- Outer surface of an aileron, 592 mm long, on an unmanned aircraft flying at 120 km/h. It must carry twist from the middle to both ends.
- Datum: the hinge line, x from the middle, u aft, in mm.
- Shape to match the wing: a nose of 13.5 radius about the hinge line, flat underside, upper side sloping 16°, trailing edge at u 87.
- Inside: ribs, and a wedge along the last 25 before the trailing edge.
- Two fixed hinge plates, 3 thick and 9 high, reach in from the front to the hinge line at x ±183. The aileron swings ±20° about them.
- Two horn plates, 3 thick, enter from below at x 3 to 6 each side, u 5 to 33.
- Drive torque: 0.9 N m at full throw.
- 120 a year; the lighter the better, as weight here invites flutter.

A single sheet wrapped round the nose makes a closed tube once its two edges are glued to the wedge. That is the stiffest form against twist for its weight, so 0.8 mm birch plywood is enough for 0.9 N m. A solid wooden aileron would be heavier.

The blank is laser-cut flat, slots included, then steamed and bent through 196° round the nose. Both sides behind it stay flat, so the finished skin slides over the ribs from one end.

The hinge slots are 4 mm wide and open 47° above and below the hinge's forward line. A plate 9 mm high takes up about 21° each way at the skin's inside, and the swing adds 20°, which leaves 6°. The horn slots have 0.1 mm at each face for glue, so the horns stand where the ribs hold them.

The part in CadQuery (millimetres):

```python
"""Aileron skin."""

import math
import cadquery as cq

SKIN = 0.8  # birch aircraft plywood
PLY_3 = 3
LAMINATE = 3
BOND = 0.1  # glue line
CHORD = 405
TOP_SLOPE = 16
WING_SECTION = ((CHORD, 0), 180, ((360, 100, 15), (9, 13, 109), (5, 45, 39), (18.5, 220, 20), (19, 620, 13), (129.1, 0, 0)))
AILERON_HALF = 296
AILERON_U = 318
LUG_X = 180
LUG_SLOT_ANGLE = 47
HORN_FOOT = (5, 33)
BALL_W = 6


def sin(degrees):
    return math.sin(math.radians(degrees))


def cos(degrees):
    return math.cos(math.radians(degrees))


def tan(degrees):
    return math.tan(math.radians(degrees))


def trace(section, inset=0.0, steps=2):
    """The points of each straight and arc of a section, inset toward its inside."""
    (u, w), heading, runs = section
    inward = lambda h: cq.Vector(sin(h), -cos(h))
    here, out = cq.Vector(u, w), []
    for straight, radius, turn in runs:
        there = here + cq.Vector(cos(heading), sin(heading)) * straight
        out.append([here + inward(heading) * inset, there + inward(heading) * inset])
        here = there
        if turn:
            centre = here + inward(heading) * radius
            out.append([centre - inward(heading - turn * k / steps) * (radius - inset) for k in range(steps + 1)])
            heading -= turn
            here = centre - inward(heading) * radius
    return out


def height(section, u):
    """w of the upper side at u."""
    points = [p for run in trace(section, steps=40) for p in run]
    return max(
        a.y + (b.y - a.y) * (u - a.x) / (b.x - a.x)
        for a, b in zip(points, points[1:])
        if abs(b.x - a.x) > 1e-9 and min(a.x, b.x) <= u <= max(a.x, b.x)
    )


AILERON_R = height(WING_SECTION, AILERON_U) * cos(TOP_SLOPE) / (1 + cos(TOP_SLOPE))
AILERON_SECTION = ((CHORD - AILERON_U, -AILERON_R), 180, ((CHORD - AILERON_U, AILERON_R, 180 + TOP_SLOPE), ((CHORD - AILERON_U) / cos(TOP_SLOPE) - AILERON_R * tan(TOP_SLOPE), 0, 0)))
HORN_X = (BALL_W / 2, BALL_W / 2 + LAMINATE)  # faces of a horn plate, from the middle of the aileron
LUG_FACE_X = (LUG_X + PLY_3 / 2, LUG_X + PLY_3 / 2 + LAMINATE)  # faces of a hinge lug, from the middle of the surface

# a sheet which follows the section on its inside
outer_bottom, outer_nose, outer_top = trace(AILERON_SECTION)
inner_bottom, inner_nose, inner_top = trace(AILERON_SECTION, SKIN)
skin = (
    cq.Workplane("YZ")
    .moveTo(outer_bottom[0].x, outer_bottom[0].y)
    .lineTo(outer_bottom[1].x, outer_bottom[1].y)
    .threePointArc(outer_nose[1].toTuple()[:2], outer_nose[2].toTuple()[:2])
    .lineTo(outer_top[1].x, outer_top[1].y)
    .lineTo(inner_top[1].x, inner_top[1].y)
    .lineTo(inner_top[0].x, inner_top[0].y)
    .threePointArc(inner_nose[1].toTuple()[:2], inner_nose[0].toTuple()[:2])
    .lineTo(inner_bottom[0].x, inner_bottom[0].y)
    .close()
    .extrude(AILERON_HALF, both=True)
)

# slots for the hinge lugs
for side in (1, -1):
    lug_slot = (
        cq.Workplane("YZ")
        .workplane(offset=side * sum(LUG_FACE_X) / 2)
        .polyline([(0, 0), (-20, 20 * tan(LUG_SLOT_ANGLE)), (-20, -20 * tan(LUG_SLOT_ANGLE))])
        .close()
        .extrude(LAMINATE / 2 + 0.5, both=True)
    )
    skin = skin.cut(lug_slot)

# slots for the horn plates, through the lower side
horn_slots = (
    cq.Workplane("XY")
    .workplane(offset=-20)
    .pushPoints([(side * sum(HORN_X) / 2, sum(HORN_FOOT) / 2) for side in (1, -1)])
    .rect(LAMINATE + 2 * BOND, HORN_FOOT[1] - HORN_FOOT[0] + 2 * 0.4)
    .extrude(16)
)
skin = skin.cut(horn_slots)

result = skin
```
